Operators of a robot cell stand at a deck 865 mm above the floor. They need a console on it for eight 22 mm push buttons and a touch pendant.

The buttons have 30 mm bezels, except the emergency stop, whose cap is 40 mm across. The pendant is 264 mm wide, 218 mm long and 40 mm thick; its own stop button stands 23 mm out of its face, 184 mm from its lower edge. It rests in a holder fixed by two M4 screws 110 mm apart, 14 mm below that edge. Its cable goes in at the rear through a grommet for a 20 mm hole.

Stack lights leave 290 mm of width. Behind the console a safety scanner looks forward; nothing may rise above 276 mm over the deck. Separate side plates close the ends, and their tapped feet hold the console by four M5 screws from under the deck. The console is wiped daily, and we build 100 a year.

The scanner's line of sight sets the slope. Buttons and pendant need about 360 mm of face. At 31°, with a 40 mm nose, the pendant's stop button tops out at 263 mm, 13 mm under the limit. At 40° the pendant's upper corner would be at about 297 mm and block the view.

The console is one strip of 2 mm 304, 270 mm wide, with two bends: a nose, a sloping face and a rear wall 226 mm high. It covers 310 mm of deck, and the open ends take the side plates.

Two rows of four 22.3 mm holes lie 26 and 68 mm up the slope, at 60 mm pitch. The emergency stop's cap keeps 7 mm from the bezel above it. The holder's two 4.5 mm holes are 120 mm up, so the pendant ends 10 mm below the top bend. Its cable hole is in the rear wall, 110 mm above the deck. The top bend closes to 59°, which ordinary 88° tools can't reach: the press brake needs an acute punch and die of 45° or less, which are stock tools. The nose, at 121°, takes the ordinary ones.

The part in CadQuery (millimetres):

```python
"""Console."""

import math
import cadquery as cq

SKIN = 2
PANEL_HOLE = 22.3
CONSOLE_W = 270
CONSOLE_L = 310
CONSOLE_NOSE = 40
CONSOLE_SLOPE = 31
BUTTON_PITCH, BUTTON_ROWS = 60, (26, 68)  # rows measured up the slope
PENDANT_AT = 134
CRADLE_FOOT = 22
CRADLE_SCREWS = 110
GROMMET_HOLE = 20
EDGE_BREAK = 0.3  # on the cut edges of pieces that are too large to tumble
CLEAR = {3: 3.4, 4: 4.5, 5: 5.5, 6: 6.6, 8: 9, 10: 11, 12: 13.5}


def outer_radius(t):
    """Of a bend: sheet takes one thickness inside, plate two."""
    return 2 * t if t <= 3 else 3 * t


def wedge(outline, radius):
    """Solid across the console's width, with its two upper corners rounded."""
    return (
        cq.Workplane("YZ", origin=(-CONSOLE_W / 2, 0, 0))
        .polyline(outline)
        .close()
        .extrude(CONSOLE_W)
        .edges("|X")
        .edges("not <Z")
        .fillet(radius)
    )


slope = math.radians(CONSOLE_SLOPE)
CONSOLE_RISE = CONSOLE_NOSE + CONSOLE_L * math.tan(slope)
SLOPE = cq.Workplane(
    cq.Plane(origin=(0, 0, CONSOLE_NOSE), xDir=(1, 0, 0), normal=(0, -math.sin(slope), math.cos(slope)))
)  # the console's face: y up the slope
PENDANT_PORT = cq.Workplane("ZX", origin=(-100, CONSOLE_L, 110))


def button_places():
    return [((k - 1.5) * BUTTON_PITCH, row) for row in BUTTON_ROWS for k in range(4)]


def cradle_screws():
    return [(side * CRADLE_SCREWS / 2, PENDANT_AT + 8 - CRADLE_FOOT) for side in (-1, 1)]


def under_slope(y):
    """Height of the inner face of the slope."""
    return CONSOLE_NOSE + y * math.tan(slope) - SKIN / math.cos(slope)


front, back = SKIN, CONSOLE_L - SKIN
outside = wedge([(CONSOLE_L, 0), (CONSOLE_L, CONSOLE_RISE), (0, CONSOLE_NOSE), (0, 0)], outer_radius(SKIN))
inside = wedge([(back, 0), (back, under_slope(back)), (front, under_slope(front)), (front, 0)], outer_radius(SKIN) - SKIN)

console = outside.cut(inside)

# The edges in which the two sides of the sheet meet its cut faces
console = console.faces("<X or >X or <Z").edges("not |Y").chamfer(EDGE_BREAK)

console = console.copyWorkplane(SLOPE).pushPoints(button_places()).hole(PANEL_HOLE, SKIN)
console = console.copyWorkplane(SLOPE).pushPoints(cradle_screws()).hole(CLEAR[4], SKIN)
console = console.copyWorkplane(PENDANT_PORT).pushPoints([(0, 0)]).hole(GROMMET_HOLE, SKIN)

result = console
```
